Top plate of a steered fork that holds a sprung twin-wheel axle. Origin on the steering axis, y along the fork, in mm.
- Above: a steering hub, foot 216 across, spigot 139.6, eight M12 on 184, the first at 22.5° from x. It must sit square after all welding.
- Below, at (0, 216): a gearmotor 80 across, pilot 56, four M6 on 68 at 45°.
- Welded below: pivot cheeks, |x| 16 to 35, y 96 to 165; a guide plate 112 wide, y −205 to −224; stop blocks, |x| 86 to 116, y 66 to 85.
- Two 19.05 stop pins pass through at (±67, 205).
- A spring pushes up at (0, −142); an M12 screw runs through it.
- The wheels start at |x| 130. The axle rocks 3° each way, which brings the raised wheel's upper edge in to |x| 123.6, level with the plate.
- Upward loads: 15 kN at the spring, 17 kN at the cheeks, rarely 58 kN on one block.
- 120 a year.

Everything hangs from this plate, so it is a 19.05 mm S355 laser blank. Behind the hub's foot the spring's 15 kN has a lever of 34 mm. The plate is 209 mm wide there, which gives 40 MPa. The stop blocks begin at the edge of the hub's foot, so their 58 kN has a lever of only 18 mm. Spread over some 66 mm of plate, that gives about 260 MPa, which S355 holds.

Welding will warp the plate. The hub's seat, 218 mm across, is therefore faced 1 mm deep after welding.

The plate is 236 mm wide at most, 12 mm from each wheel while the axle is level and 5.6 mm from the raised one when it rocks fully. It narrows to 88 mm at the gearmotor's end and to 140 mm at the tail.

The gearmotor's pilot hole has 0.3 mm of play and its screw holes are 6.6 mm. The stop pins' holes are 19.25 mm, for plug welding, and the spring's screw has an M12 thread in the plate.

CAD program (FreeCAD, mm):

```python
"""Fork plate."""

import FreeCAD as App
import Part
from FreeCAD import Vector
from math import cos, radians, sin

T19 = 19.05
CLEAR = {3: 3.4, 4: 4.5, 5: 5.5, 6: 6.6, 8: 9, 10: 11, 12: 13.5, 16: 17.5}  # clearance holes, ISO 273
SIDES = (-1, 1)
SLEW_PCD = (184, 270)
SLEW_SCREWS = 8
FORK_TOP = 259
FORK_Z, FORK_W, FORK_NOSE, FORK_TAIL, FORK_BORE = FORK_TOP - T19, 236, (176, 258), (140, 232), 140
HUB_D = 216
HUB_SEAT_D, HUB_SEAT_Z = HUB_D + 2, FORK_TOP - 1  # faced after welding
MODULE = 4
RING_TEETH = 90
PINION_TEETH = 18
PINION_Y = MODULE * (RING_TEETH + PINION_TEETH) / 2
STEER_PILOT = 56
STEER_PCD = 68
STOP_PIN_HOLE = 19.25
FORK_STOP_ANGLE = 18
SPRING_Y = -142
FORK_SHOULDER_Y = 100


def polar(r, angle, at=(0, 0)):
    return at[0] + r * cos(radians(angle)), at[1] + r * sin(radians(angle))


def bolt_circle(d, count, start=0, at=(0, 0)):
    return [polar(d / 2, start + k * 360 / count, at) for k in range(count)]


SLEW_INNER_HOLES = bolt_circle(SLEW_PCD[0], SLEW_SCREWS, 180 / SLEW_SCREWS)
STEER_MOTOR_HOLES = bolt_circle(STEER_PCD, 4, 45, (0, PINION_Y))
FORK_STOPS = [polar(PINION_Y, 90 + s * FORK_STOP_ANGLE) for s in SIDES]


def rods(d, z0, z1, at=((0, 0),)):
    """Round bars along z."""
    return [Part.makeCylinder(d / 2, z1 - z0, Vector(x, y, z0)) for x, y in at]


def make_fork_plate():
    half = [
        (FORK_NOSE[0] / 4, FORK_NOSE[1]),
        (FORK_NOSE[0] / 2, PINION_Y + 10),
        (FORK_W / 2, FORK_SHOULDER_Y),
        (FORK_W / 2, -60),
        (FORK_TAIL[0] / 2, -FORK_TAIL[1]),
    ]
    outline = [Vector(x, y, 0) for x, y in half[::-1] + [(-x, y) for x, y in half]]
    plate = Part.Face(Part.makePolygon(outline + outline[:1])).extrude(Vector(0, 0, T19))
    corners = [e for e in plate.Edges if abs(e.CenterOfMass.z - T19 / 2) < 0.01]
    plate = plate.makeFillet(25, corners)

    cutters = rods(FORK_BORE, 0, T19)
    cutters += rods(CLEAR[12], 0, T19, SLEW_INNER_HOLES)
    cutters += rods(STEER_PILOT + 0.3, 0, T19, [(0, PINION_Y)])
    cutters += rods(CLEAR[6], 0, T19, STEER_MOTOR_HOLES)
    cutters += rods(STOP_PIN_HOLE, 0, T19, FORK_STOPS)
    cutters += rods(12, 0, T19, [(0, SPRING_Y)])
    plate = plate.cut(cutters)
    return plate.cut(rods(HUB_SEAT_D, HUB_SEAT_Z - FORK_Z, T19)[0]).removeSplitter()


result = make_fork_plate()
Part.show(result)
```
